Eight wires of a network cable are pushed into this block with a 110 punch-down tool, which also trims them.

- Datum: the board's top, under the block's centre. Wires lie across the block, at 3.81 pitch along it.
- Wires: 0.9 to 1.45 mm over the insulation. They must stay put by themselves until punched.
- Eight metal contacts, one a wire, are pressed in from below and stand square to the wires. Each is 0.35 thick and 8 high above the board; 2.8 wide over barbs at 0.4 to 1.2 above the board, and 2.1 at the top. Its slit grips wires from 4 to 6.9 above the board. Its foot rests on the board and is soldered. The contacts also hold the block.
- Load: 150 N down at any wire, with the tool's knife cutting against the block.
- Contacts carry 57 V.
- Needed: 480,000 a year.

Repeated blows call for a tough plastic, and live contacts for a V0 grade: polycarbonate V0, injection moulded. The mould parts at the sole, and every slot and pocket opens up or down with 0.6 degree draft.

The wire slots end 4.2 above the board, just over the start of the contacts' gripping length, so the floor stops each wire in the right place. Below that level the block is a plinth 7.2 wide; above it, a tower 5.8 wide. The 0.7 ledge on each side is level with the slots' floor and backs the knife.

Slots are 1.4 wide. Ribs narrow them to 0.7 at the floor, which holds even a 0.9 wire until it is punched. The slots flare to 2 at the top, 10.7 above the board, so wires are easily laid in.

The pockets are 2.6 long at the slots' floor and slightly longer below. The 2.8 barbs bite 0.06 to 0.07 a side.

The part in FreeCAD (millimetres):

```python
"""Punch-down block."""

import math

import FreeCAD as App
import Part
from FreeCAD import Vector

DRAFT = 0.6
BARB = 0.05
BLOCK_W = 7.2
BLOCK_L = 32.2
BLOCK_H = 10.7
PLINTH_H = 4.2
TOWER_W = 5.8
SOLE_GAP = (6, 0.4)
WIRE_PITCH, WIRE_MOUTH = 3.81, (2, 1)
WIRE_SLOT, RIB_GAP, RIB_X = 1.4, 0.7, 2.2  # for cores of 0.9 to 1.45, which the ribs hold until they are punched
POCKET_W, POCKET_END = 1.3, 0.5
BLADE_W = 2.7
WIRE_YS = [(3.5 - i) * WIRE_PITCH for i in range(8)]


def mirrored(half):
    """An outline from its right half."""
    return half + [(-x, *rest) for x, *rest in reversed(half)]


def drafted(outline, way):
    """A cutter that widens from the slots' floor upwards (1) or downwards (-1), with sharp corners."""
    floor = Part.makePolygon([Vector(x, y, PLINTH_H) for x, y in outline + outline[:1]])
    end = floor.makeOffset2D(BLOCK_H * math.tan(math.radians(DRAFT)), 2).Wires[0]
    return Part.makeLoft([floor, end.translated(Vector(0, 0, way * BLOCK_H))], True)


def block_pocket(way):
    """A blade's pocket above (1) or below (-1) the slots' floor. Its narrow ends guide the blade's edges."""
    end = BLADE_W / 2 - BARB
    return drafted(mirrored([(POCKET_END / 2, -end), (POCKET_W / 2, -end / 2), (POCKET_W / 2, end / 2), (POCKET_END / 2, end)]), way)


def tapered_box(width, length, height):
    """A box on the XY plane whose four sides lean inwards by the draft."""
    x, y = width / 2, length / 2
    inset = height * math.tan(math.radians(DRAFT))
    wedge = Part.makeWedge(-x, 0, -y, inset - y, inset - x, x, height, y, y - inset, x - inset)
    return wedge.rotated(Vector(0, 0, 0), Vector(1, 0, 0), 90)


rib, (mouth_w, mouth_h) = (WIRE_SLOT - RIB_GAP) / 2, WIRE_MOUTH
wall = [(RIB_X - 1.5 * rib, WIRE_SLOT / 2), (RIB_X - 0.1, RIB_GAP / 2), (RIB_X + 0.1, RIB_GAP / 2), (RIB_X + 1.5 * rib, WIRE_SLOT / 2),
        (BLOCK_W, WIRE_SLOT / 2)]

block = tapered_box(BLOCK_W, BLOCK_L, PLINTH_H).fuse(tapered_box(TOWER_W, BLOCK_L, BLOCK_H)).removeSplitter()
top = max(block.Faces, key=lambda face: face.CenterOfMass.z)
block = block.makeFillet(0.4, top.Edges)
block = block.cut(Part.makeBox(SOLE_GAP[0], BLOCK_L, SOLE_GAP[1], Vector(-SOLE_GAP[0] / 2, -BLOCK_L / 2, 0)))

# wire slots with their ribs
slot = drafted(mirrored([(x, -y) for x, y in wall] + wall[::-1]), 1)

# lead-ins
mouth = mirrored([(RIB_GAP / 2, -mouth_h), (mouth_w / 2, 0)])
mouth_wire = Part.makePolygon([Vector(-BLOCK_W, y, BLOCK_H + z) for y, z in mouth + mouth[:1]])
lead_in = Part.Face(mouth_wire).extrude(Vector(2 * BLOCK_W, 0, 0))

for cutter in [slot, lead_in, block_pocket(1), block_pocket(-1)]:
    block = block.cut([cutter.translated(Vector(0, y, 0)) for y in WIRE_YS])

result = block.removeSplitter()
Part.show(result)
```
